This piece links two steel helium cylinders and takes 18 W from a radiation shield at 77 K. Measure up from its underside.

- Upper cylinder: 53.92 mm outside, 50 mm bore, lower end at 12 mm. A 48.6 mm displacer may touch down at that level.
- Lower cylinder: 26.92 mm outside, upper end at 7 mm; its mouth is 26 mm, narrowing to 24.
- Shield: 1.2 mm copper against the underside over 0.2 mm indium, with a 50 mm opening and eight 4.5 mm holes on 67 mm, the first at 22.5°.

Sprung seals, about 26 mm across when free, must slide down from the upper cylinder into the lower one. The finished assembly is lowered through a neck where port tubes reach to 39 mm from the axis.

Both cylinder joints are permanent. Helium at 28 bar pulls on the upper one with 6.4 kN (2.8 MPa x 2,290 mm²); outside is vacuum. 400 a year, please.

Heat has to cross from the shield's screws to the helium with little loss, so the part is turned from OFHC copper. In stainless, the path from screw circle to cylinder alone would cost 18 x ln(33.5/27) / (2π x 0.009 x 7.9) = 8.7 K; in copper it is a fraction of a degree.

The 76 mm disc passes the port tubes with 1 mm to spare. It is 9 mm thick, which gives M4 screws two diameters of thread in soft copper. The tapped holes go right through, so they trap no gas in the vacuum.

Both cylinders are furnace-brazed into sockets. The upper socket is 20 mm deep, which keeps the braze at 6,400 / (π x 54 x 20) = 1.9 MPa. Brazing softens copper, so the joint still needs a proof test.

Between the sockets a cone narrows from 30 to 25.6 mm. It gathers the sprung seals and ends inside the lower cylinder's 26 mm mouth, so they meet no ledge.

The model, in build123d:

```python
"""First station."""

from math import cos, radians, sin
from build123d import *

EDGE = 0.5
M4 = (4, 0.7)
END1_D = 54
END2_D = 27
STATION1_D, STATION1_T, STATION1_CUP, STATION1_FLOOR, STATION1_PCD, STATION1_SOCKET = 76, 9, 60, 12, 67, 7
FUNNEL_MOUTH = 30
FUNNEL_THROAT = 25.6
CUP_DEPTH = 20


def polar(r, angle):
    return r * cos(radians(angle)), r * sin(radians(angle))


def circle_of(pcd, count, start=0):
    return [polar(pcd / 2, start + 360 * k / count) for k in range(count)]


STATION1_XY = circle_of(STATION1_PCD, 8, 22.5)
UP = (Align.CENTER, Align.CENTER, Align.MIN)


def rod(d, z0, z1, mode=Mode.ADD):
    with Locations((0, 0, z0)):
        Cylinder(d / 2, z1 - z0, align=UP, mode=mode)


def bore(d, z0, z1):
    rod(d, z0, z1, Mode.SUBTRACT)


def holes(places, d, z0, z1):
    with Locations(*places):
        bore(d, z0, z1)


def bevel(part, size, *rims):
    """Chamfers the round edges at (diameter, z) on the axis."""
    circles = part.edges().filter_by(GeomType.CIRCLE)
    chamfer([e for e in circles for d, z in rims if abs(2 * e.radius - d) + (e.arc_center - (0, 0, z)).length < 1e-3], size)


top = STATION1_FLOOR + CUP_DEPTH
with BuildPart() as p:
    rod(STATION1_D, 0, STATION1_T)
    rod(STATION1_CUP, 0, top)
    bore(END1_D, STATION1_FLOOR, top)
    bore(END2_D, 0, STATION1_SOCKET)
    with Locations((0, 0, STATION1_SOCKET)):  # gathers the sprung cold seals; the cone runs on in the second cylinder
        Cone(FUNNEL_THROAT / 2, FUNNEL_MOUTH / 2, STATION1_FLOOR - STATION1_SOCKET, align=UP, mode=Mode.SUBTRACT)
    bevel(p, EDGE, (STATION1_D, 0), (STATION1_CUP, top))
    holes(STATION1_XY, M4[0], 0, STATION1_T)

result = p.part
```
